A bag gripper hangs under a sheet-steel hood. This part closes one side of the hood and carries one end of both jaw shafts.

- Datum: the middle of the hood's top edge.
- Hood top: a folded sheet, flat for 122 mm to each side, then sloping down toward a point 178 mm out and 85 mm below, and ending 4 mm short of it.
- Jaw shafts: two, 12 mm in diameter, square to this part, 144 mm to each side and 110 mm down. A clip outside keeps each in place. The same part at the other side, 224 mm away, holds the far ends, and the holes must line up.
- Handle: a 16 mm tube lies against the outer face, 19 mm down, from 35 mm outward.
- Load: up to 2.2 kN at one shaft, mostly outward along the hood.
- Hands work close by.
- 600 a year.

The jaw shafts push outward in the plate's own plane, so a flat plate serves. In 4 mm S235, 2.2 kN on a 12 mm shaft is 46 MPa of bearing pressure.

The outline follows the folded top: 244 mm wide above, then sloping out to 356 mm, so the sheet's edge can be welded along it. It runs straight down from there to 158 mm, which leaves 28 mm of steel outside each shaft hole and 42 mm below it. The corners are rounded to 6 mm because hands are near.

The outer face stays plain. The handle tube lies flat on it for about 100 mm, enough for a good weld, and the shafts' clips run against it.

The plate is symmetrical, so one laser-cut piece fits both sides. Welding would put the holes out of line, so the laser cuts them to 11 mm, and in the finished hood a guided core drill opens them in one line through both sides to 11.75 mm, which leaves 0.25 mm for the reamer that brings them to 12 mm.

The model, in CadQuery:

```python
"""Hood side, lying flat: y points up the hood, and z outward from the inner face. Its holes are drawn as reamed; the laser cuts them to 11 mm."""

import cadquery as cq

HOOD_TOP, HOOD_L, HOOD_SHOULDER, HOOD_H = 244, 356, 85, 158
HOOD_T = 3
SIDE_T = 4
HINGE_X = 144
HINGE_Z = -110
JAW_SHAFT_D = 12  # a clip at each end

side = [(HOOD_L / 2, -HOOD_H), (HOOD_L / 2, -HOOD_SHOULDER), (HOOD_TOP / 2, 0)]
result = (
    cq.Workplane("XY")
    .polyline(side + [(-x, z) for x, z in side[::-1]])
    .close()
    .extrude(SIDE_T)
    .edges("|Z")
    .fillet(2 * HOOD_T)
    .faces(">Z")
    .workplane(origin=(0, 0, SIDE_T))
    .pushPoints([(-HINGE_X, HINGE_Z), (HINGE_X, HINGE_Z)])
    .hole(JAW_SHAFT_D)
)
```
